This piece joins a motorised patient couch to an accelerator's lift table. Datum: couch centre line, y toward the gantry; sizes in mm.

- Lift table: M10 threads at x = ±23 and ±69, and a 10 mm dowel at x = 0, in rows at y = -441 and 645. Both rows must be reached with the couch assembled.
- The couch's base frame covers y = -413 to 621. Its M8 screws reach 8.5 below it at (±73, -398), (±73, -240), (±73, 140), (±222, 382), (±222, 485) and (±51, 608). Two 8 mm dowels at (73, -195) and (73, 485) locate it.
- Drive cases dip through the frame. Keep free on both sides: x 95–200 at y -375 to -260; x 65–200 at y 195–335; x 95–200 at y 515–600.
- Load: 200 kg at y = 1000, plus an 85 kg couch.
- Indoor use; 150 a year.

The plate must be flat, thin and open where the drives dip. I laser-cut it from S235, drill and tap it in a jig, grind both faces and zinc-plate it. The three round dowel holes are reamed last, as 8 µm of zinc on the wall would take 0.016 of the 0.02 mm play on the lift table's dowel.

- **Thickness:** 9 mm takes the full 8.5 mm reach of the M8 screws in threads cut straight into the plate.
- **Lugs:** the ends run to y = -456 and 660, beyond the frame, so all eight M10 screws stay accessible.
- **Location:** a round dowel hole at the foot end and a slot at the front fix position without fighting tolerance over 1,086 mm.
- **Load:** tilting about the front row, the patient pulls the rear row with 1,962 x 355 / 1,086 = 640 N, shared by four screws.
- **Mass:** the largest window, 116 x 480 mm, saves 3.9 kg. Narrow arms reach out to the frame screws at x = ±222.

CAD program (FreeCAD, mm):

```python
"""Table adapter. The finished couch is set on the lift table's two dowels and bolted through the lugs; calibrating the couch in the room takes up the play that is left."""

import FreeCAD as App
import Part
from FreeCAD import Vector

CLEAR = {3: 3.4, 4: 4.5, 5: 5.5, 6: 6.6, 8: 9.0, 10: 11.0}
LEAD_IN = 0.5
SLIP, TIGHT = 0.02, 0.03  # reamed over size where a dowel slides in, and under size where it is pressed in
SLOT_SHIFT = 1.5
UP = Vector(0, 0, 1)
DOWN = Vector(0, 0, -1)
ADAPTER_T = 9
ADAPTER_SIDE = [(88, -456), (88, 155), (55, 188), (55, 335), (90, 370), (210, 370), (210, 260), (238, 260), (238, 595), (210, 595), (210, 498),
                (66, 498), (66, 597), (88, 620), (88, 660)]  # it bears the frame close round the drive cases, and keeps clear of them
ADAPTER_WINDOWS = [(-58, 58, -360, 120), (-28, 28, 165, 365), (12, 205, 395, 472), (-205, -12, 395, 472), (-36, 36, 500, 600)]
HOST_YS, HOST_DOWEL_D, HOST_SLOT_W = (-441, 645), 10, 10.3  # on two lugs that stand out beyond the frame
HOST_BOLTS = [(x, y) for y in HOST_YS for x in (-69, -23, 23, 69)]
HOST_DOWELS = [(0, y) for y in HOST_YS]
BASE_BOLTS = [(s * x, y) for x, y in ((73, -398), (73, -240), (73, 140), (222, 382), (222, 485), (51, 608)) for s in (-1, 1)]
BASE_DOWELS = [(73, -195), (73, 485)]
BIG_DOWEL_D = 8
POCKET_R = 10


def at_z(spots, z):
    return [Vector(x, y, z) for x, y in spots]


def round_corners(solid, radius):
    """Fillet the upright edges of a prism."""
    return solid.makeFillet(radius, [e for e in solid.Edges if e.BoundBox.ZLength > ADAPTER_T / 2])


def plan_blocks(plans, radius, height):
    """Blocks on rounded rectangles (x0, x1, y0, y1)."""
    return [round_corners(Part.makeBox(x1 - x0, y1 - y0, height, Vector(x0, y0, 0)), radius)
            for x0, x1, y0, y1 in plans]


def slot(spot, shift, width, height):
    """A slot along y, its end centres shifted each way from the spot."""
    x, y = spot
    r = width / 2
    a, b = Vector(x + r, y - shift, 0), Vector(x + r, y + shift, 0)
    c, d = Vector(x - r, y + shift, 0), Vector(x - r, y - shift, 0)
    edges = [
        Part.LineSegment(a, b).toShape(),
        Part.Arc(b, Vector(x, y + shift + r, 0), c).toShape(),
        Part.LineSegment(c, d).toShape(),
        Part.Arc(d, Vector(x, y - shift - r, 0), a).toShape(),
    ]
    return Part.Face(Part.Wire(edges)).extrude(Vector(0, 0, height))


def holes(spots, normal, d, depth, lead=0):
    """Holes sunk against the normal of a face, with a 90 degree lead-in."""
    tools = []
    for p in spots:
        tools.append(Part.makeCylinder(d / 2, depth, p, -normal))
        if lead:
            tools.append(Part.makeCone(d / 2 + lead, d / 2, lead, p, -normal))
    return tools


def adapter_plate():
    points = at_z(ADAPTER_SIDE + [(-x, y) for x, y in ADAPTER_SIDE[::-1]], 0)
    outline = Part.makePolygon(points + points[:1])
    plate = round_corners(Part.Face(outline).extrude(Vector(0, 0, ADAPTER_T)), POCKET_R)
    plate = plate.cut(plan_blocks(ADAPTER_WINDOWS, POCKET_R, ADAPTER_T))
    return plate.cut(slot(HOST_DOWELS[1], SLOT_SHIFT, HOST_SLOT_W, ADAPTER_T))


part = adapter_plate()
part = part.cut(holes(at_z(HOST_BOLTS, ADAPTER_T), UP, CLEAR[10], ADAPTER_T))  # M10 screws of the lift table
part = part.cut(holes(at_z(HOST_DOWELS[:1], 0), DOWN, HOST_DOWEL_D + SLIP, ADAPTER_T, LEAD_IN))
part = part.cut(holes(at_z(BASE_DOWELS, ADAPTER_T), UP, BIG_DOWEL_D - TIGHT, ADAPTER_T, LEAD_IN))
part = part.cut(holes(at_z(BASE_BOLTS, ADAPTER_T), UP, 8, ADAPTER_T))

result = part.removeSplitter()
Part.show(result)
```
